Five of the six mitre gears in a robot's wrist sit in round housings that slide into the wrist casting. The shim goes under such a housing's flange and sets how deep its gear meshes. Backlash is measured at assembly, and each place then needs its own thickness between 1.6 and 2.4 mm.

From the housing's axis: spigot 80, with its own O-ring; flange 116, in one place sunk in a recess of 118; four M6 screws on a circle of 100, at 45° to the axes, drawn to about 10 kN each. Four of the shims lie in closed rooms; the fifth, at the wrist's front, has its rim in the open air of the robot's cell, where water may splash. None may settle, or the mesh changes. Five per robot, 750 a year, and spares must be easy to make in a repair shop.

One solid ring settles less than a stack of thin leaves, and no leaf can be lost in a repair. So each shim is a single piece, ground on both faces to the measured thickness. Its nominal thickness is 2, the middle of the range; blanks for the thick end must start above 2.4.

Plain DC01 sheet is enough. The four screws press with 40 kN on about 5,150 mm², which is only 8 MPa. The ring is laser-cut, so 750 a year need no punching tool, and then oiled. Oil alone washes off the open rim at the wrist's front, so that one gets a coat of rust-proofing wax round its rim once the screws are tight.

Its outside is 116, flush with the flange and free in the 118 recess. The bore is 82, clear of the spigot, because the spigot centres the housing and the shim only has to lie flat. Four 6.6 holes let the M6 screws through and keep the ring in place. The O-ring does the sealing.

The part in build123d (millimetres):

```python
"""Flange shim."""

import math
from collections import namedtuple
from build123d import *

Bolts = namedtuple("Bolts", "d points grip length")


def ring(circle, count):
    """Evenly spaced points on a pitch circle, astride the x axis."""
    return [polar(circle / 2, 360 * (k + 0.5) / count) for k in range(count)]


def polar(r, angle, x=0, y=0):
    return x + r * math.cos(math.radians(angle)), y + r * math.sin(math.radians(angle))


CLEARANCE = {3: 3.4, 4: 4.5, 5: 5.5, 6: 6.6, 8: 9, 10: 11, 12: 13.5, 16: 17.5, 20: 22, 24: 25}
SHIM = 2
CARTRIDGE_D = 80
CARTRIDGE_FLANGE = 116
CARTRIDGE_BOLTS = Bolts(6, ring(100, 4), 10 + SHIM, 25)
ADD = Mode.ADD


def disc(d, x=0, y=0):
    return Face(Wire.make_circle(d / 2, Plane((x, y, 0))))


def pad(sketch, plane, height, taper=0, mode=ADD):
    return extrude(plane * sketch, height, dir=plane.z_dir, taper=taper, mode=mode)


def flange_shim_outline():
    return (disc(CARTRIDGE_FLANGE) - [disc(CARTRIDGE_D + 2), *[disc(CLEARANCE[CARTRIDGE_BOLTS.d], *p) for p in CARTRIDGE_BOLTS.points]]).faces()[0]


with BuildPart() as shim:
    pad(flange_shim_outline(), Plane.XY, SHIM)

result = shim.part
```
